Closing piece of a robot collision sensor, which also gives the floating stem its seat. Datum: the joint with the housing; plus is toward the tool.
- Housing: 48 mm across, mouth 31.6 mm narrowing to 30.2 mm at −6.5 mm. The piston's top is at −7.4 mm, with a pad up to 18.6 mm wide in its middle.
- Stem: three 5.5 mm balls centred at −3.5 mm, 10.7 mm from the axis, at 0/120/240°, pushed toward the tool by 457 N. They must seat without play, and ride out when the stem twists 20°. Shoulder 19.4 mm across, up to −0.2 mm; the stem also tilts up to 13° any way, its shoulder rocking on the adjusting ring's underside.
- On a 40 mm circle: countersunk M4 screws at 30/120/210/300° (into the housing) and 60/150/240/330° (to the robot); 4 mm dowels at 80/270°.
- An M20 × 0.75 adjusting ring, from 0 to 4.3 mm.
- Places for an optional spatter shield and rim boot.
- The joint must keep out dust; at most 7 mm thick above it.
- 1,000 a year.

Seat and cover are one piece of O1 tool steel, so the grooves are cut true to the dowel holes with no joint between. It is turned and milled; only the cam is induction hardened, and its six flanks are ground.

The cam is a ring 6.6 mm high, 29.6 mm outside. Its 20 mm bore clears the shoulder by 0.3 mm a side. Three 90° grooves give each ball two contacts, six in all. At 20° of twist a ball has moved 3.7 mm and touches at about −5.2 mm, still 1.4 mm inside the cam's edge.

The plate is 5.4 mm thick, enough for the M4 countersinks. The M20 thread runs out at 0.6 mm, into the cam's bore. A groove around the cam's 31 mm root takes a 1 mm O-ring, 0.85 mm from the screw holes.

On top, a 29.6 mm recess with three M2.5 holes seats the shield; the rim has a groove with rounded corners for the boot.

The model, in FreeCAD:

```python
"""Cover."""

import FreeCAD as App
import Part
from FreeCAD import Vector
from math import cos, radians, sin, sqrt, tan

STROKE = 5.1
EDGE, BURR = 0.3, 0.15  # lead-ins, and broken edges at seams and threads
PRESS = 0.02
TAP_DRILL = {2.5: 2.05, 3: 2.5, 4: 3.3, 5: 4.2, 6: 5.0}
POINT = 140  # drill points
BODY_D, BODY_H = 48, 26.8
FLOOR = 2.2
BOLT_R = 20  # the M4 mounting screws pass through cover and body on this circle
SCREW_ANGLES, MOUNT_ANGLES, DOWEL_ANGLES = (30, 120, 210, 300), (60, 150, 240, 330), (80, 270)
CLEAR_D = 4.3
DOWEL_D = 4
PISTON_Z = FLOOR + STROKE
PISTON_H = 12.1
PAD_H = 1.4
STEM_Z = PISTON_Z + PISTON_H + PAD_H
SLIT_DEPTH = 0.3  # 90 degree alignment slit
BALL_D = 5.5
BALL_Z = 2.5
BALL_ANGLES = (0, 120, 240)
COVER_H, COVER_CHAMFER, SINK_D = 5.4, 0.5, 8.6
BOOT_Z, BOOT_W, BOOT_DEPTH, BOOT_R = 1.25, 2.6, 0.7, 1  # rim groove for the optional boot
BOOT_EASE = sqrt(BOOT_R**2 - (BOOT_R - BOOT_DEPTH) ** 2)
RECESS_D, RECESS_DEPTH, LOBE_D = 29.6, 0.5, 5  # seat of the optional spatter shield
RECESS_Z = COVER_H - RECESS_DEPTH
SHIELD_R, SHIELD_ANGLES, SHIELD_D, SHIELD_THREAD, SHIELD_DRILL = 14, (45, 165, 285), 2.5, 4, 5  # M2.5
CAM_H, CAM_D, CAM_ROOT_D, CAM_ROOT_H, CAM_CONE, CAM_BORE = 6.6, 29.6, 31, 2.4, 1.6, 20
FLANK, VEE_ROOT_R = 45, 1.5  # slope and root of the V-grooves
VEE_APEX = STEM_Z + BALL_Z - BODY_H + BALL_D / 2 / cos(radians(FLANK))  # each ball touches both flanks
COVER_GLAND_W = 1.5
COVER_GLAND_DEPTH = 0.75
RING_D = 20
AXIS = Vector(0, 0, 1)


def polar(r, angle):
    return r * cos(radians(angle)), r * sin(radians(angle))


def around(r, angles, z=0):
    return [Vector(*polar(r, a), z) for a in angles]


def turned(profile):
    """The solid of revolution of a closed (radius, z) profile."""
    points = [Vector(r, 0, z) for r, z in profile]
    return Part.Face(Part.makePolygon(points + points[:1])).revolve(Vector(), AXIS, 360)


def point_length(d):
    return d / 2 / tan(radians(POINT / 2))


def drilled(d, depth, thread_d=None, thread=0, lead=0, flat=False):
    """What a drill, and a tap or a chamfer mill after it, take out below z = 0."""
    top = (thread_d or d) / 2
    steps = [(top, -thread), (d / 2, -thread)] if thread else []
    mouth = [(top + lead, 0), (top, -lead)] if lead else [(top, 0)]
    return turned([(0, 0), (0, -depth - (0 if flat else point_length(d))), (d / 2, -depth), *steps[::-1], *mouth[::-1]])


def tapped(d, thread, depth, flat=False):
    return drilled(TAP_DRILL[d], depth, d, thread, BURR, flat)


COVER_PROFILE = [
    (CAM_BORE / 2, -CAM_H), (CAM_D / 2, -CAM_H), (CAM_D / 2, -CAM_ROOT_H - CAM_CONE), (CAM_ROOT_D / 2, -CAM_ROOT_H),
    (CAM_ROOT_D / 2, COVER_GLAND_DEPTH), (CAM_ROOT_D / 2 + COVER_GLAND_W, COVER_GLAND_DEPTH), (CAM_ROOT_D / 2 + COVER_GLAND_W, 0),
    (BODY_D / 2 - BURR, 0), (BODY_D / 2, BURR), (BODY_D / 2, COVER_H - COVER_CHAMFER), (BODY_D / 2 - COVER_CHAMFER, COVER_H),
    (RECESS_D / 2 + BURR, COVER_H), (RECESS_D / 2, COVER_H - BURR), (RECESS_D / 2, RECESS_Z),
    (RING_D / 2 + COVER_CHAMFER, RECESS_Z), (RING_D / 2, RECESS_Z - COVER_CHAMFER),
]

cover = turned(COVER_PROFILE)

# Rim groove with rounded corners
x0 = BODY_D / 2 - BOOT_DEPTH
x1, x2 = x0 + BOOT_R, x0 + 2 * BOOT_R
z0 = BOOT_Z - (BOOT_R - BOOT_EASE)
z1 = BOOT_Z + BOOT_W + (BOOT_R - BOOT_EASE)
bulge = BOOT_R * (1 - sqrt(0.5))
groove = Part.Wire([
    Part.makeLine(Vector(x2, 0, z0), Vector(x1, 0, z0)),
    Part.Arc(Vector(x1, 0, z0), Vector(x0 + bulge, 0, z0 + bulge), Vector(x0, 0, z0 + BOOT_R)).toShape(),
    Part.makeLine(Vector(x0, 0, z0 + BOOT_R), Vector(x0, 0, z1 - BOOT_R)),
    Part.Arc(Vector(x0, 0, z1 - BOOT_R), Vector(x0 + bulge, 0, z1 - bulge), Vector(x1, 0, z1)).toShape(),
    Part.makeLine(Vector(x1, 0, z1), Vector(x2, 0, z1)),
    Part.makeLine(Vector(x2, 0, z1), Vector(x2, 0, z0)),
])
cover = cover.cut(Part.Face(groove).revolve(Vector(), AXIS, 360))

# Cam: three V-grooves with round roots
half = (CAM_H + 1) / tan(radians(FLANK))
root_z = VEE_APEX - VEE_ROOT_R / cos(radians(FLANK))
root_y, root_rise = VEE_ROOT_R * sin(radians(FLANK)), VEE_ROOT_R * cos(radians(FLANK))
left = Vector(0, -half, VEE_APEX - CAM_H - 1)
right = Vector(0, half, VEE_APEX - CAM_H - 1)
root_left = Vector(0, -root_y, root_z + root_rise)
root_right = Vector(0, root_y, root_z + root_rise)
vee = Part.Face(Part.Wire([
    Part.makeLine(left, root_left),
    Part.Arc(root_left, Vector(0, 0, root_z + VEE_ROOT_R), root_right).toShape(),
    Part.makeLine(root_right, right),
    Part.makeLine(right, left),
])).extrude(Vector(BOLT_R, 0, 0))
for angle in BALL_ANGLES:
    cover = cover.cut(vee.rotated(Vector(), AXIS, angle))

# Cover screws, mounting screws and dowels
screw_hole = drilled(CLEAR_D, COVER_H + 1, lead=(SINK_D - CLEAR_D) / 2, flat=True)
for p in around(BOLT_R, SCREW_ANGLES + MOUNT_ANGLES, COVER_H):
    cover = cover.cut(screw_hole.translated(p))
dowel_hole = drilled(DOWEL_D - PRESS, COVER_H + 1, lead=EDGE + PRESS / 2, flat=True)
for p in around(BOLT_R, DOWEL_ANGLES, COVER_H):
    cover = cover.cut(dowel_hole.translated(p))

# Seats and threads for the optional spatter shield
seat = drilled(LOBE_D, RECESS_DEPTH, lead=BURR, flat=True)
for p in around(SHIELD_R, SHIELD_ANGLES, COVER_H):
    cover = cover.cut(seat.translated(p))
thread_hole = tapped(SHIELD_D, SHIELD_THREAD, SHIELD_DRILL)
for p in around(SHIELD_R, SHIELD_ANGLES, RECESS_Z):
    cover = cover.cut(thread_hole.translated(p))

# Alignment groove
slit = Part.Face(Part.makePolygon([
    Vector(SHIELD_R, -SLIT_DEPTH, COVER_H),
    Vector(SHIELD_R, 0, COVER_H - SLIT_DEPTH),
    Vector(SHIELD_R, SLIT_DEPTH, COVER_H),
    Vector(SHIELD_R, 0, COVER_H + SLIT_DEPTH),
    Vector(SHIELD_R, -SLIT_DEPTH, COVER_H),
])).extrude(Vector(BODY_D / 2, 0, 0))
cover = cover.cut(slit)

result = cover.removeSplitter()
Part.show(result)
```
